Drive wheel for a rubber track, 80 a year.

The track has a steel bar every 72 mm. Each bar is 22 mm long in the running direction and 10 mm high, with a flat seat 28 mm wide between its guide horns. Between the bars are windows, 40 mm long and 28 mm wide. The cords that keep the pitch lie 26 mm outside the seats. The seats must run at 146 mm radius, so that the axle stays at its height.

The drive hub offers a 190 mm pilot and nine M12 threads on a 218 mm circle. Its flange face is 10 mm inboard of the track's centre line. The horns' tips reach in to 132 mm radius.

Peak torque is 2,700 N m, in either direction. Sand and mud are always present.

The cords run at 146 + 26 = 172 mm radius, and 2π × 172 / 72 gives 15 teeth. Grit will wear the flanks long before load breaks a tooth, so I cut the wheel from 450 HB wear plate, which needs no hardening afterwards. The laser makes the teeth. Only the bore is milled, to 190.1 mm, because it centres the wheel on the hub.

At 20 mm thick the plate lies centred on the track, with 4 mm of side play in the windows. The bars rest on the 146 mm rim. The gaps between the teeth are about 24 mm at the root for the 22 mm bars, and the teeth taper to rounded tips at 178 mm radius so that they enter freely.

If one tooth takes all the torque, it sees 17.9 kN at most 10 mm above a root of 37 × 20 mm: about 40 MPa. The M12 heads stay inside 119 mm radius, clear of the horns.

CAD program (build123d, mm):

```python
"""Sprocket."""

import math
from build123d import *

CLEAR = {3: 3.4, 4: 4.5, 5: 5.5, 6: 6.6, 8: 9, 10: 11, 12: 13.5, 16: 17.5, 20: 22}
TEETH = 15
SEAT_R = 146
DRIVE_HUB = 190
SPROCKET_PCD = 218
SPROCKET_BOLTS = 9
SPROCKET_T, TOOTH_R = 20, 178


def ring(d, count, first=0):
    return [(d / 2 * math.cos(a), d / 2 * math.sin(a)) for a in (math.radians(first + 360 * k / count) for k in range(count))]


def outline(points, r=0):
    """A polygon with rounded corners; a third number is that corner's own radius."""
    with BuildSketch() as s:
        Polygon(*[p[:2] for p in points], align=None)
        for p in points:
            if radius := p[2] if len(p) > 2 else r:
                fillet(s.vertices().sort_by_distance((p[0], p[1], 0))[0], radius)
    return s.sketch


def holes(d, points):
    """Round holes in the open sketch."""
    with Locations(*points):
        Circle(d / 2, mode=Mode.SUBTRACT)


tooth = [(SEAT_R - 2, -19, 0), (162, -13, 20), (TOOTH_R, -6, 4), (TOOTH_R, 6, 4), (162, 13, 20), (SEAT_R - 2, 19, 0)]
with BuildPart() as p:
    with BuildSketch():
        Circle(SEAT_R)
        with PolarLocations(0, TEETH):
            add(outline(tooth))
        Circle((DRIVE_HUB + 0.1) / 2, mode=Mode.SUBTRACT)
        holes(CLEAR[12], ring(SPROCKET_PCD, SPROCKET_BOLTS))
    extrude(amount=SPROCKET_T)

result = p.part
```
